In a spring-clamp rail terminal, each wire entry needs a guide that leads the wire in, keeps the clamp spring straight and stops the conductor moving outward when the wire is pulled (of a 100 N pull, about 27 N reaches the conductor). Lengths run outward from the conductor's middle, heights from the block's underside.

The conductor's upright has its outer face at 10.5 and is 9.4 wide up to 32.5 high, 4.4 of it behind the wire's axis; above that, the conductor is at most 7.9 wide. Its roof, from 33.7 to 35 high, ends at 25.85 with a tip 3.4 wide. The spring is 8 wide; its leg passes under the guide's outer end about 22 mm up and swings upward inside. A trigger leaf leans outward from the upright; its lugs, 8.7 wide over both, must come to rest against the guide at 11.6 out, 27.7 up. Wires come along an axis 30.8 high, and a gauge 5.4 wide × 5.1 high must pass. The chamber is 9.55 deep and ends at 26.0; ledges on its back wall offer support at 15 out, 21.1 up, and at 25 out, 22.1 up. It carries no current. Yearly need: 600,000.

With no current to carry and only 27 N to resist, thin mild steel is enough: 0.3 mm DC01, blanked, folded and tinned.

The form is a U seen from above. Two cheeks, 8.2 mm apart inside, leave the 8 mm spring 0.1 mm on each side. Their noses reach in to the conductor's upright, so the conductor's share of a pull on the wire passes through the cheeks to the outer web and the chamber's end. Below the noses the cheeks' edges slant outward and stop the trigger leaf's lugs.

The web has a window 6.3 × 6 mm, centred on the wire's axis. A 3.5 mm notch above it takes the roof's tip and centres the cage. The web stops 25 mm up, so the spring's leg can pass beneath; below that the cheeks carry on as flat feet, which flank the leg. The rear cheek stands on the ledges. A relief beside each bend parts the flat foot from the folded corner.

CAD program (OpenSCAD, mm):

```openscad
/* Cage. */

$fn = 96;
eps = 0.01;

PLAY = 0.1;
THROAT_Z = 30.8;
BAR_TOP = 35;
ROOF_WIDTHS = [7.9, 5.6, 3.4];  // of the conductor's roof, from its upright to its tip
CAGE_END = 25.85;
CAGE_W = 8.8;
CHEEK_LOW = 21.1;
CHEEK_FOOT = 22.1;  // the feet flank the spring's leg even at its lowest
CHEEK_NOSE = 10.4;  // once rounded, it backs the conductor's upright against a pull on the wire
CAGE_T = 0.3;
CAGE_R = 0.25;
CAGE_SILL = 25;
CAGE_WINDOW = [6.3, 6, 1.5];
CAGE_NOTCH = ROOF_WIDTHS[2] + PLAY;
RELIEF_X = CAGE_END - CAGE_R - 1.5 * CAGE_T;  // parts the cheek's flat foot from the bend
RELIEF_Z = CAGE_SILL - 2 * CAGE_T;
CHEEK = [[CAGE_END, BAR_TOP], [13.65, BAR_TOP], [13.65, 31.9], [CHEEK_NOSE, 31.9], [13.5, CHEEK_LOW], [16.6, CHEEK_LOW],
         [17.75, 24.55], [20.7, 24.55], [24.65, 23.05], [24.65, CHEEK_FOOT], [CAGE_END, CHEEK_FOOT],
         [CAGE_END, RELIEF_Z], [RELIEF_X, RELIEF_Z], [RELIEF_X, CAGE_SILL], [CAGE_END, CAGE_SILL]];

// Seen from above.
module cage_line() {
    bend = CAGE_R + CAGE_T;
    module core() {
        translate([0, bend - CAGE_W / 2])
            square([CAGE_END - bend, CAGE_W - 2 * bend]);
    }
    difference() {
        offset(r = bend) core();
        offset(r = CAGE_R) core();
    }
}

// Seen from the side.
module cheek() {
    offset(r = -CAGE_R) offset(delta = CAGE_R)
        offset(r = CAGE_R) offset(delta = -CAGE_R)
            polygon(CHEEK);
    // the web's edges stay sharp
    translate([CAGE_END - CAGE_T, CAGE_SILL])
        square([CAGE_T, BAR_TOP - CAGE_SILL]);
}

module window() {
    translate([0, THROAT_Z]) {
        offset(r = CAGE_WINDOW[2])
            square([CAGE_WINDOW[0] - 2 * CAGE_WINDOW[2], CAGE_WINDOW[1] - 2 * CAGE_WINDOW[2]], center = true);
        // the roof's tip centres the cage
        translate([-CAGE_NOTCH / 2, 0])
            square([CAGE_NOTCH, BAR_TOP]);
    }
}

module cage() {
    split = CAGE_SILL - CAGE_T;  // halfway up the relief
    difference() {
        intersection() {
            union() {
                translate([0, 0, split])
                    linear_extrude(BAR_TOP - split + 1)
                        cage_line();
                // under the web the spring rises between flat cheeks
                linear_extrude(split + eps)
                    for (side = [-1, 1])
                        translate([0, side * (CAGE_W - CAGE_T) / 2])
                            square([2 * CAGE_END + 1, CAGE_T], center = true);
            }
            rotate([90, 0, 0])
                linear_extrude(2 * CAGE_W, center = true)
                    cheek();
        }
        // the wire goes through the web
        translate([CAGE_END - CAGE_T - eps, 0, 0])
            rotate([90, 0, 90])
                linear_extrude(CAGE_T + 2 * eps)
                    window();
    }
}

cage();
```
